This part joins a forklift's wheel gearbox to the slewing ring that steers it.

Datum: the steering axis and the ring's lower face; angles run anticlockwise from above.
- Ring, above: bore 298 mm, eight M10 threads on a 330 mm circle from 22.5°. Its fixed inner race starts 7 mm up.
- Gearbox, below, height free: 290 mm flange with 11 mm holes on a 260 mm circle at 60, 90, 120, 240, 270 and 300°. Its 214.9 mm spigot stands 5 mm up, and a 198 mm motor flange sits within it.
- A 12 mm proximity switch faces down at 270°, 196 mm out and 2 mm up. It must see straight ahead.
- Two fixed 16 mm stop bolts lie across the truck, 11 mm below datum and 33 mm toward 90° from the axis. Their tips are 180 mm out to each side. They must end the steering just past 90° each way.
- Walls stand 205 mm out on both sides.

Loads: 17 kN upward, 600 N m of steering torque. 200 a year.

One plate has to centre two units on the same axis and also act as switch flag and steering stop. I cut it by laser from 25 mm S355 with the bore a few millimetres small, as a laser's cut is too rough and tapered to centre the gearbox with 0.1 mm of play. Then I mill the top and the bore in one clamping, which leaves a 20 mm plate with a 5 mm spigot on the bore's axis.

The 297.9 mm spigot centres the slewing ring and stays 2 mm below the fixed race. The 215 mm bore takes the gearbox's spigot and lets the motor through. Eight 11 mm holes pass the ring's screws; six M10 threads hold the gearbox.

The disc is 352 mm across. A lug 30 mm wide reaches 202 mm out, under the switch, and clears the walls by more than 2 mm as it turns. It meets the stop bolts about 3° past 90°. There 600 N m is 3 kN at 200 mm; 26 mm from the disc's edge that bends the lug's 30 x 20 mm root with 26 MPa.

CAD program (build123d, mm):

```python
"""Turntable. The origin is on the steering axis at the plate's underside, 20 mm below the slewing ring's lower face."""

import math
from build123d import *

TURNTABLE_T = 20
RING_BORE, RING_PILOT, PILOT_H = 215, 297.9, 5  # bore for the gearbox's spigot; diameter and height of the spigot that centres the slewing ring
Z = Vector(0, 0, 1)
ADD = Mode.ADD
CUT = Mode.SUBTRACT
UPWARD = (Align.CENTER, Align.CENTER, Align.MIN)


def pins(d, spots, way, length, mode=ADD):
    with Locations(*[Plane(tuple(spot), z_dir=way) for spot in spots]):
        Cylinder(d / 2, length, align=UPWARD, mode=mode)


def holes(d, spots, way=Z, depth=100):
    """Holes from each spot along way; a hole at a screw's nominal size is tapped."""
    pins(d, spots, way, depth, CUT)


def polar(d, angles, *z):
    return [(d / 2 * math.cos(math.radians(a)), d / 2 * math.sin(math.radians(a)), *z) for a in angles]


def ring(d, count, first=0, *z):
    return polar(d, [first + 360 * k / count for k in range(count)], *z)


OUTER_RING_BOLTS = ring(330, 8, 22.5)
GEARBOX_BOLTS = polar(260, (60, 90, 120, 240, 270, 300))


def turntable_figure():
    with BuildSketch() as figure:
        Circle(176)
        with Locations((0, -176)):
            Rectangle(30, 52)  # passes under the zero switch, and meets the stop bolts just past 90 degrees
    return figure.sketch


with BuildPart() as p:
    extrude(turntable_figure(), TURNTABLE_T)
    pins(RING_PILOT, [(0, 0, TURNTABLE_T)], Z, PILOT_H)
    holes(RING_BORE, [(0, 0)])
    holes(11, OUTER_RING_BOLTS)
    holes(10, GEARBOX_BOLTS)

result = p.part
```
